We need the left-hand support, seen from the front, for a steel cover that closes a console bin. It stands on the bin's floor, carries the cover and ties it to the bin's wall. Measure from the bin's centre line, the middle of its length and its floor.

The wall is 105.6 mm out at the floor and leans outwards by 5.5°. The floor is flat back to y = 47, then rises at 53° to a shelf 120 high. The cover's underside is at 156. Its M6 studs point down at 104 out, y = -95 and 110, each with a weld flange 7.5 across and 1 high. Their nuts have a flange 14.2 across. The lid's opening reaches 88.5 out and must stay free. The wall takes 4.2 mm screws at y = -32 and 78, 80 up the wall.

A pull on the cover lifts each stud with up to 120 N. The installer works from inside the bin. Damp cabin; 3,000 a year.

One folded sheet can do all of this: a foot on the floor, a wall that leans 5.5° and a flange under the cover. At 120 N on a stud 14.5 mm from the wall, 30 mm of a 2 mm flange sees about 87 MPa. Mild DC01 bears that, so I don't need a stronger grade. The panel is laser cut, folded and powder coated.

The wall's outer face stands 1 mm off the bin. The stud holes are 9.5 mm, which leaves 1 mm round the weld flange, so the panel can shift outwards before the nuts are tightened. The flange stops 93 mm out, clear of the opening. Behind y = 44 the foot ends and the wall's lower edge slants up to the rear, above the rising floor. Two 5 mm holes take the wall screws. Above them, two 16 mm notches run out through the top of the wall and the flange.

The part in OpenSCAD (millimetres):

```openscad
// Left panel.

$fn = 96;
eps = 0.01;

T = 2;  // body sheet
BEND_R = 2;  // inside radius of its folds
HEIGHT = 158;
PANEL_X = 118.5;
LEAN = 5.5;
PANEL_FRONT = -149;
PANEL_REAR = 132;
FOOT_X = 73;
FOOT_REAR = 44;
FOOT_R = 5;
SLANT = [7, 126];
HEEL_X = PANEL_X - (HEIGHT - 2 * T) * tan(LEAN);
WALL_YS = [-32, 78];  // for 4.2 wall screws
WALL_HOLE = 5;
WALL_HOLE_UP = 80;
CUTOUT_W = 16;
CUTOUT_UP = 140;
CUTOUT_R = 4;
FLANGE_X = 93;
FLANGE_R = 3;
STUD_X = 104;
STUD_YS = [-95, 110];
STUD_HOLE = 9.5;  // 1 of play round the stud's weld flange

top = HEIGHT - T;
under = HEIGHT - 2 * T;

// X of the leaning wall's outer (side=1) or inner (side=-1) face at height z.
function wall_x(z, side) =
    HEEL_X + (z - T / 2) * tan(LEAN) + side * T / 2 / cos(LEAN);

module envelope() {
    polygon([[0, 0], [wall_x(0, 1), 0], [wall_x(top, 1), top], [0, top]]);
}

module section() {
    difference() {
        // folds: outside, then inside
        offset(r = BEND_R + T) offset(delta = -BEND_R - T) envelope();
        offset(r = BEND_R) offset(delta = -BEND_R - T) envelope();

        // free edges of the foot and the flange
        translate([-eps, -eps]) square([FOOT_X + eps, top + 2 * eps]);
        translate([-eps, HEIGHT / 2]) square([FLANGE_X + eps, HEIGHT / 2]);
    }
}

// Puts a 2D shape on the wall (x to the rear, y up the wall) and cuts through.
module through_wall() {
    translate([HEEL_X, 0, T / 2])
        rotate([0, LEAN, 0])
            rotate([90, 0, 90])
                linear_extrude(80, center = true)
                    children();
}

module slant() {
    polygon([
        [FOOT_REAR, -3 * T],
        [PANEL_REAR + eps, -3 * T],
        [PANEL_REAR + eps, SLANT[1]],
        [PANEL_REAR, SLANT[1]],
        [FOOT_REAR, SLANT[0]],
    ]);
}

module cutout() {
    offset(r = CUTOUT_R) offset(delta = -CUTOUT_R)
        square([CUTOUT_W, 40], center = true);
}

// Rounds a sheet corner at the origin, with the sheet towards +x and +y.
module corner_cut(r) {
    translate([0, 0, -eps])
        linear_extrude(T + 2 * eps)
            difference() {
                translate([-eps, -eps]) square(r + eps);
                translate([r, r]) circle(r);
            }
}

// Rounds the front and rear corners of a tab whose free edge is at x.
module tab_corners(x, front, rear, z, r) {
    translate([x, front, z]) corner_cut(r);
    translate([x, rear, z]) mirror([0, 1, 0]) corner_cut(r);
}

module right_panel() {
    difference() {
        translate([0, PANEL_REAR, 0])
            rotate([90, 0, 0])
                linear_extrude(PANEL_REAR - PANEL_FRONT)
                    section();

        through_wall() slant();
        through_wall()
            for (y = WALL_YS) {
                translate([y, CUTOUT_UP + 20]) cutout();
                translate([y, WALL_HOLE_UP]) circle(d = WALL_HOLE);
            }

        tab_corners(FOOT_X, PANEL_FRONT, FOOT_REAR, 0, FOOT_R);

        // the cutouts split the flange into three tabs
        for (tab = [
            [PANEL_FRONT, WALL_YS[0] - CUTOUT_W / 2],
            [WALL_YS[0] + CUTOUT_W / 2, WALL_YS[1] - CUTOUT_W / 2],
            [WALL_YS[1] + CUTOUT_W / 2, PANEL_REAR],
        ])
            tab_corners(FLANGE_X, tab[0], tab[1], under, FLANGE_R);

        // studs
        for (y = STUD_YS)
            translate([STUD_X, y, HEIGHT - 3 * T])
                cylinder(h = 3 * T, d = STUD_HOLE);
    }
}

mirror([1, 0, 0]) right_panel();
```
